Six wheels carry and guide a washing truss along powder-coated aluminium rails, pushed by hand at walking pace. Each turns on two sealed 6202 ball bearings, 15 x 35 x 11 mm, on a fixed axle. The outer faces of their inner rings are 36 mm apart, and a 20 mm spacer tube stands between the rings. The axle's centre is 60 mm from the flat rail surface. The heaviest-loaded wheel carries about 650 N, may stand parked under it for hours, and takes about 2,000 N in a gust. Wash water and grit are always present, and the wheel must not wear through the rail's coating. A year's production takes 150.

Grit, water and a painted track rule out a bare steel tread. Acetal doesn't corrode, takes up little water and is kind to the coating. At 150 a year a mould would not pay, so the wheel is turned from a slug.

The axle height fixes the diameter at 120 mm, and the bearing pair fixes the width at 36 mm. I keep the body solid. That leaves 42.5 mm of plastic between bearing and tread, with no web to bend, and the wheel still weighs only about half a kilogram. What a long stop can flatten is the line of contact, 32 mm wide. Its peak pressure is about 18 MPa at 650 N and 32 MPa in the gust, and acetal yields at about 65 MPa. Even if hours of creep halve the plastic's stiffness, the flat at 650 N is about 2 mm long and under 0.01 mm deep.

Each bearing has a seat 11 mm deep, bored 0.08 mm under its size, because plastic needs more interference than metal to hold a ring. Acetal outgrows steel by about 0.0034 mm per degree across this seat, so some 23 °C above the temperature of fitting the grip is gone. The rings may then creep in their seats, which at walking pace wears them only slowly, and the wheel can't slide off, because its land stays trapped between the two outer rings. Between the seats a 30 mm bore leaves a land that locates the outer rings and clears the spacer. The tread's edges have 2 mm chamfers.

The part in build123d (millimetres):

```python
"""Rail wheel."""

from build123d import *

RAIL_WHEEL_D = 120
RAIL_WHEEL_W = 36
B6202 = (15, 35, 11, 21.4)


def outline(*corners):
    """A face through corners (x, y) or (x, y, radius)."""
    with BuildSketch(mode=Mode.PRIVATE) as face:
        with BuildLine():
            Polyline([c[:2] for c in corners], close=True)
        make_face()
        for c in corners:
            if len(c) > 2:
                fillet(face.vertices().sort_by_distance((*c[:2], 0))[0], c[2])
    flat = face.sketch.face()
    return flat if flat.normal_at().Z > 0 else -flat


def half_section(*corners):
    """The (radius, z) section of a turned piece."""
    return Plane.XZ * outline(*corners)


def wheel_bore(width, tight):
    """The inside of a wheel on two 6202 bearings, from z = width down to 0."""
    r, deep, land = (B6202[1] - tight) / 2, B6202[2], 15
    return [(r + 0.5, width), (r, width - 0.5), (r, width - deep), (land, width - deep), (land, deep), (r, deep), (r, 0.5), (r + 0.5, 0)]


r, w = RAIL_WHEEL_D / 2, RAIL_WHEEL_W
with BuildPart() as wheel:
    revolve(half_section((r - 2, 0), (r, 2), (r, w - 2), (r - 2, w), *wheel_bore(w, 0.08)), Axis.Z)

result = wheel.part
```
